Design the box that closes the back of a servo motor. Datum: its face on the housing, z rearward, y up. The housing has a 131 mm bore (O-ring, 2 mm cord) and M6 threads at (±58.5, ±41). These lie outside the O-ring, so each M6 screw has a bonded sealing washer, 10 across and 1 thick, under its head. A 40 x 12 bearing sits at z = -16 to -4 and must float, with 2.5 mm behind it for a wave spring; it carries 180 N. A resolver stator, 52.4 across with a 6 mm flange, starts at z = 10; it is turned to set its angle, then held by three M3 spring clips. The shaft's tail ends at z = 49. Two plugs, 13.6 square and 7 x 9, rise from the winding at radius 44, at 0° and 120° from x. On top stand two connectors with 28 mm square flanges, M3 holes on a 22.6 square, centred at x = ±20, z = 18.5. The motor's protective earth lead ends inside the box, in a ring terminal under an M4 screw at (46, 25), seated at z = 12. A screwed cover closes the rear. Keep within 160 mm square and 60 mm behind the datum. IP65, about 100 °C, 3,000 a year.

A deep thin-walled box with many bosses calls for pressure die casting, here in A380. Walls are 4.5 mm at the rim and thicken toward a 4 mm floor, because the outside has 0.7° of draft and the core 1.4°. The box is 50 mm deep, 1 mm more than the shaft's tail needs.

The bearing hub reaches 18 mm forward of the datum. Its seat is turned to 40.02, so that the outer ring can slide, and a groove takes an O-ring that keeps the ring from creeping round. The resolver turns in a 52.44 pocket, machined from the other side. Its flange stands 0.2 above the clip bosses, so that the clips press on it.

Windows of 24 and 18 mm let the two plugs through the floor. On top, a flat pad seats the connectors, and ribs inside the wall keep their screw holes blind, so water can't follow the threads.

The model, in build123d:

```python
"""Rear shield."""

from math import cos, radians, sin, sqrt, tan
from build123d import *

SIDE = 142
FLANGE_T = 12
TIE_CLEAR = 6.6
LEAD = 0.5  # chamfer on the register, the bearing seat and the resolver's pocket
REGISTER_D = 131
REGISTER_L = 8
REGISTER_PLAY = 0.07
GLAND_DEPTH = 1.55
GLAND_W = 2.65
GLAND_FROM = 2.5
GLAND_D = REGISTER_D - 2 * GLAND_DEPTH
REAR_BEARING = (17, 40, 12)
REAR_BEARING_AT = 196
WAVE_ROOM = 2.5
REAR_BEARING_END = REAR_BEARING_AT + REAR_BEARING[2]
HOUSING_L = 200
HOUSING_END = FLANGE_T + HOUSING_L
SOCKET_AT_R, POWER_ANGLE, SENSOR_ANGLE, POWER_WINDOW, SENSOR_WINDOW = 44, 0, 120, 24, 18  # the winding's two plugs, and the windows that they pass through
SHIELD_L, SHIELD_CORNER, SHIELD_DRAFT = 50, 17, 0.7
WALL, FLOOR, CORE_DRAFT, BOSS_DRAFT, ROOT = 4.5, 4, 1.4, 3, 0.8
REAR_HUB_D, REAR_HUB_L, HUB_THROAT_D = 49, 18, 30
REAR_REGISTER_IN_D = 122.6
SEAT_RING_D, SEAT_FLOOR, SEAT_ROOM_D = 58.5, 10, 47
CLEAT_AT_R, CLEAT_ANGLES, BOSS_D = 38, (30, 150, 270), 7
CLEAT_THREAD, COVER_HOLE, EARTH_HOLE, PLUG_HOLE = (8.5, 10), (10, 13), (8, 10), (6, 7)  # depth tapped and drilled
REAR_TIE_U = 58.5
REAR_TIE_V = 41
CREEP_GROOVE_D = 42.4
CREEP_GROOVE_W = 2
CREEP_AT = 202
COVER_SCREW_U, COVER_BOSS_D, POST_RIB = 54.5, 8, 2.2
EARTH_AT = (46, 25)
EARTH_TOP = 12
PAD_HALF, PAD_L, PAD_TOP = 37, 36, 71.2
PAD_RIB_W, PAD_RIB_DEPTH = 6, 9  # ribs inside the wall keep the connectors' screw holes blind
PORT_D = 20
PORT_DEPTH = 10
REAR_SEAT_D = 40.02
RESOLVER_SEAT_D = 52.44
REAR_REGISTER_TIP_R = REAR_REGISTER_IN_D / 2 + REGISTER_L * tan(radians(CORE_DRAFT))
SPRING_FLOOR = REAR_BEARING_END + WAVE_ROOM - HOUSING_END
SHIELD_TOP_SIDE = SIDE - 2 * SHIELD_L * tan(radians(SHIELD_DRAFT))
SHIELD_TOP_CORNER = SHIELD_CORNER - (SIDE - SHIELD_TOP_SIDE) / 2
RESOLVER_FLANGE_T = 6
CLEAT_NIP = 0.2  # its flange stands this far above the bosses, so that each cleat presses on it with 60 N
SEAT_TOP = SEAT_FLOOR + RESOLVER_FLANGE_T - CLEAT_NIP
PLUG_X = 20
PLUG_Z = 18.5
PLUG_HOLES = 22.6
PLUG_SCREW = PLUG_HOLES / 2
ON_FLOOR = (Align.CENTER, Align.CENTER, Align.MIN)


def polar(r, angle):
    return r * cos(radians(angle)), r * sin(radians(angle))


def section(points):
    """A half section through the axis, from (r, z) points."""
    with BuildSketch(Plane.XZ) as sketch:
        Polygon(*points, align=None)
    return sketch.sketch


def ring(inner_d, outer_d, z0, z1):
    return section([(inner_d / 2, z0), (outer_d / 2, z0), (outer_d / 2, z1), (inner_d / 2, z1)])


REAR_TIE_SPOTS = [(i * REAR_TIE_U, j * REAR_TIE_V) for i in (-1, 1) for j in (-1, 1)]
COVER_SPOTS = [(i * COVER_SCREW_U, j * COVER_SCREW_U) for i in (-1, 1) for j in (-1, 1)]
CLEAT_SPOTS = [polar(CLEAT_AT_R, a) for a in CLEAT_ANGLES]
PLUG_SCREW_SPOTS = [(i * PLUG_SCREW, j * PLUG_SCREW) for i in (-1, 1) for j in (-1, 1)]
PAD_SCREW_SPOTS = [(side * PLUG_X + x, y) for side in (-1, 1) for x, y in PLUG_SCREW_SPOTS]
POWER_SPOT, SENSOR_SPOT = polar(SOCKET_AT_R, POWER_ANGLE), polar(SOCKET_AT_R, SENSOR_ANGLE)


def tapped(d, pitch, thread, drill):
    """A blind tapped hole from z = 0 down: thread at its major diameter, tap drill, point."""
    core = (d - pitch) / 2
    with BuildPart() as hole:
        revolve(section([(0, 0), (d / 2, 0), (d / 2, -thread), (core, -thread), (core, -drill), (0, -drill - core * tan(radians(20)))]), Axis.Z)
    return hole.part


def drafted(d, z0, z1):
    """Half section of a cast boss that is d across at z1 and widens to an eased root at z0."""
    foot, way = d / 2 + abs(z1 - z0) * tan(radians(BOSS_DRAFT)), 1 if z1 > z0 else -1
    return section([(0, z0), (foot + ROOT, z0), (foot, z0 + way * ROOT), (d / 2, z1), (0, z1)])


def boss(d, z0, z1):
    with BuildPart() as post:
        revolve(drafted(d, z0, z1), Axis.Z)
    return post.part


def shield_mouth():
    """The opening at the shield's rear face; each post for a cover screw hangs on its corner by a rib."""
    side = SHIELD_TOP_SIDE - 2 * WALL
    with BuildSketch() as mouth:
        RectangleRounded(side, side, SHIELD_TOP_CORNER - WALL)
        plain = mouth.vertices()
        with PolarLocations(COVER_SCREW_U * sqrt(2), 4, 45):
            Circle(COVER_BOSS_D / 2, mode=Mode.SUBTRACT)
            Rectangle(SHIELD_CORNER, POST_RIB, align=(Align.MIN, Align.CENTER), mode=Mode.SUBTRACT)
        fillet(mouth.vertices().filter_by(lambda v: all(v.distance_to(old) > 0.01 for old in plain) and abs(v.X) + abs(v.Y) > 2 * COVER_SCREW_U), 2.2)
    return mouth.sketch


def shield_casting():
    """The rear shield before its seats and holes."""
    register, mouth, rib_end = (REGISTER_D - REGISTER_PLAY) / 2, shield_mouth(), PLUG_Z + PLUG_SCREW + PAD_RIB_W / 2 + 0.5
    bosses = [(CLEAT_SPOTS, boss(BOSS_D, FLOOR, SEAT_TOP)), ([EARTH_AT], boss(BOSS_D + 1, FLOOR, EARTH_TOP))]
    with BuildPart() as casting:
        with BuildSketch():
            RectangleRounded(SIDE, SIDE, SHIELD_CORNER)
        extrude(amount=SHIELD_L, taper=SHIELD_DRAFT)
        with Locations((0, PAD_TOP - 1, 0)):  # flat seat for the connectors
            Box(2 * PAD_HALF, 2, PAD_L, align=ON_FLOOR)
        extrude(Plane.XY.offset(SHIELD_L) * mouth, amount=SHIELD_L - FLOOR, dir=(0, 0, -1), taper=CORE_DRAFT, mode=Mode.SUBTRACT)
        fillet(casting.faces().filter_by(Plane.XY).filter_by_position(Axis.Z, FLOOR - 0.1, FLOOR + 0.1).edges(), ROOT)
        with BuildSketch(Plane.XY.offset(rib_end)):
            with Locations(*[(x, PAD_TOP - PAD_RIB_DEPTH) for x, y in PAD_SCREW_SPOTS if y > 0]):
                RectangleRounded(PAD_RIB_W, PAD_RIB_W, 1.5, align=(Align.CENTER, Align.MIN))
        extrude(amount=rib_end - FLOOR / 2, dir=(0, 0, -1), taper=-CORE_DRAFT)
        wall = casting.faces().filter_by_position(Axis.Y, PAD_TOP - PAD_RIB_DEPTH, SHIELD_TOP_SIDE / 2 - 1).sort_by(SortBy.AREA)[-1]
        fillet(wall.edges().filter_by_position(Axis.X, -PAD_HALF, PAD_HALF).filter_by_position(Axis.Z, FLOOR + 2, rib_end + 1), ROOT)
        revolve(section([(REAR_REGISTER_IN_D / 2 - ROOT, 0), (register, 0), (register, -REGISTER_L), (REAR_REGISTER_TIP_R, -REGISTER_L), (REAR_REGISTER_IN_D / 2, -ROOT)]), Axis.Z)
        revolve(drafted(REAR_HUB_D, 0, -REAR_HUB_L), Axis.Z)
        revolve(drafted(SEAT_RING_D, FLOOR, SEAT_TOP), Axis.Z)
        for spots, post in bosses:
            with Locations(*spots):
                add(post)
        room = SEAT_ROOM_D / 2
        revolve(section([(0, FLOOR), (room - 0.7 - ROOT, FLOOR), (room - 0.7, FLOOR + ROOT), (room, SEAT_TOP), (0, SEAT_TOP)]), Axis.Z, mode=Mode.SUBTRACT)
        for spot, window in ((POWER_SPOT, POWER_WINDOW), (SENSOR_SPOT, SENSOR_WINDOW)):
            with Locations(spot):
                Cone(window / 2, window / 2 + 0.4, FLOOR, align=ON_FLOOR, mode=Mode.SUBTRACT)
    return casting.part


register, seat, floor_at = (REGISTER_D - REGISTER_PLAY) / 2, REAR_SEAT_D / 2, SPRING_FLOOR
casting, m3, m4 = shield_casting(), tapped(3, 0.5, *CLEAT_THREAD), tapped(4, 0.7, *COVER_HOLE)
earth_hole, plug_hole = tapped(4, 0.7, *EARTH_HOLE), tapped(3, 0.5, *PLUG_HOLE)
top = Plane(origin=(0, PAD_TOP, PLUG_Z), x_dir=(1, 0, 0), z_dir=(0, 1, 0))
with BuildPart() as shield:
    add(casting)
    revolve(section([(0, -REAR_HUB_L), (seat + LEAD, -REAR_HUB_L), (seat, LEAD - REAR_HUB_L), (seat, floor_at), (HUB_THROAT_D / 2, floor_at),
                     (HUB_THROAT_D / 2, FLOOR + 1), (0, FLOOR + 1)]), Axis.Z, mode=Mode.SUBTRACT)
    pocket = RESOLVER_SEAT_D / 2
    revolve(section([(0, SEAT_FLOOR), (pocket, SEAT_FLOOR), (pocket, SEAT_TOP - LEAD), (pocket + LEAD, SEAT_TOP), (0, SEAT_TOP)]), Axis.Z, mode=Mode.SUBTRACT)
    revolve(ring(REAR_BEARING[1], CREEP_GROOVE_D, CREEP_AT - HOUSING_END - CREEP_GROOVE_W / 2, CREEP_AT - HOUSING_END + CREEP_GROOVE_W / 2), Axis.Z, mode=Mode.SUBTRACT)
    revolve(ring(GLAND_D, REGISTER_D, -GLAND_FROM - GLAND_W, -GLAND_FROM), Axis.Z, mode=Mode.SUBTRACT)
    revolve(section([(register - LEAD, -REGISTER_L), (register, -REGISTER_L), (register, LEAD - REGISTER_L)]), Axis.Z, mode=Mode.SUBTRACT)
    with Locations(*REAR_TIE_SPOTS):
        Cylinder(TIE_CLEAR / 2, FLOOR, align=ON_FLOOR, mode=Mode.SUBTRACT)
    with Locations(*[(x, y, SEAT_TOP) for x, y in CLEAT_SPOTS]):
        add(m3, mode=Mode.SUBTRACT)
    with Locations(*[(x, y, SHIELD_L) for x, y in COVER_SPOTS]):
        add(m4, mode=Mode.SUBTRACT)
    with Locations((*EARTH_AT, EARTH_TOP)):
        add(earth_hole, mode=Mode.SUBTRACT)
    with BuildSketch(top):
        with Locations((-PLUG_X, 0), (PLUG_X, 0)):
            Circle(PORT_D / 2)
    extrude(amount=-PORT_DEPTH, mode=Mode.SUBTRACT)
    with Locations(top):
        with Locations(*PAD_SCREW_SPOTS):
            add(plug_hole, mode=Mode.SUBTRACT)

result = shield.part
```
